Behind the beam of a welding machine, two cases need something to stand on: a 22 kg weld supply and a 5 kg control box. Two side rails, 30 mm wide and 850 apart between centres, carry the ends. A rear rail runs between them, and its top is 30 mm higher than theirs.

Take the middle of the rear rail's front face as datum, with right and forward positive. There is room for 290 forward. The supply's feet take M4 screws at x -35 and 245, 50 and 215 forward. The control box has its own at x -380 and -170, 11 and 237 forward. All feet are 10 high. Four nuts, 24 across, hang 13 below the supply at x 15, 107, 199 and 291, 82 forward. An M4 earth screw goes at x -120, 210 forward.

200 a year, painted, indoors.

The two cases put 265 N on a span of 820 mm. A flat 2 mm sheet would sag about 51 mm under that. With its front and rear edges folded down 30 mm, the same sheet sags about 0.3 mm and sees some 25 MPa. So it is 2 mm DC01, laser-cut and folded once along each long edge.

The 30 mm flanges also set the height. They stand on the side rails, and the top comes level with the rear rail, to which the rear flange is welded. The shelf is 880 long and covers the full width of both side rails. It is 265 deep.

The eight foot holes are 4.5 mm. The supply's nuts hang 3 mm lower than its feet, so each gets a 27 mm hole to drop into. The earth screw has a 5.4 mm hole for a pressed-in M4 nut, because 2 mm of sheet is too thin for a sound thread. Its thread and a 12 mm spot round it on top are masked before painting, so that the earth terminal lies on bare steel.

The part in OpenSCAD (millimetres):

```openscad
// Shelf. The origin is the middle of its front edge, at the top; y runs backward, so the rear rail's front face lies at y = 265.

$fn = 96;
eps = 0.01;

CLEAR_M4 = 4.5;
CLINCH_D = 5.4;  // hole for an M4 self-clinching nut
TUBE = 30;
LEG_X = 425;
LEG_Y = 375;
SKIN_T = 2;
SHELF_Y = 95;
SHELF_D = LEG_Y - TUBE / 2 - SHELF_Y;
SHELF_EARTH = [-120, 150];
SUPPLY_AT = [-67, 100];
SUPPLY_FEET = [for (x = [32, 312], y = [45, 210]) [x, y]];
CAN_Y = 178;
CAN_X = [for (k = [0:3]) 82 + 92 * k];
CAN_NUT_ROOM = 27;
CONTROL_AT = [-400, 105];
CONTROL_FEET = [for (x = [20, 230], y = [18, 244]) [x, y]];

SHELF_SCREWS = [
    for (p = SUPPLY_FEET) SUPPLY_AT + p,
    for (p = CONTROL_FEET) CONTROL_AT + p
];

// Holes through the top skin, at points measured from the frame's front.
module holes(d, points) {
    for (p = points)
        translate([p[0], p[1] - SHELF_Y, -SKIN_T - eps])
            cylinder(d = d, h = SKIN_T + 2 * eps);
}

// A block from y0 to y1, with its two top corners rounded.
module round_top(y0, y1, bottom, top, r) {
    hull() {
        translate([y0, bottom]) square([y1 - y0, 1]);
        for (y = [y0 + r, y1 - r])
            translate([y, top - r]) circle(r);
    }
}

// The section of a sheet folded down at the front and the rear.
module folded(depth, height, t, r) {
    difference() {
        round_top(0, depth, -height, 0, r + t);
        round_top(t, depth - t, -height - eps, -t, r);
    }
}

difference() {
    rotate([90, 0, 90])
        linear_extrude(2 * LEG_X + TUBE, center = true)
            folded(SHELF_D, TUBE, SKIN_T, SKIN_T);

    holes(CLEAR_M4, SHELF_SCREWS);
    holes(CLINCH_D, [SHELF_EARTH]);
    holes(CAN_NUT_ROOM, [for (x = CAN_X) SUPPLY_AT + [x, CAN_Y]]);
}
```
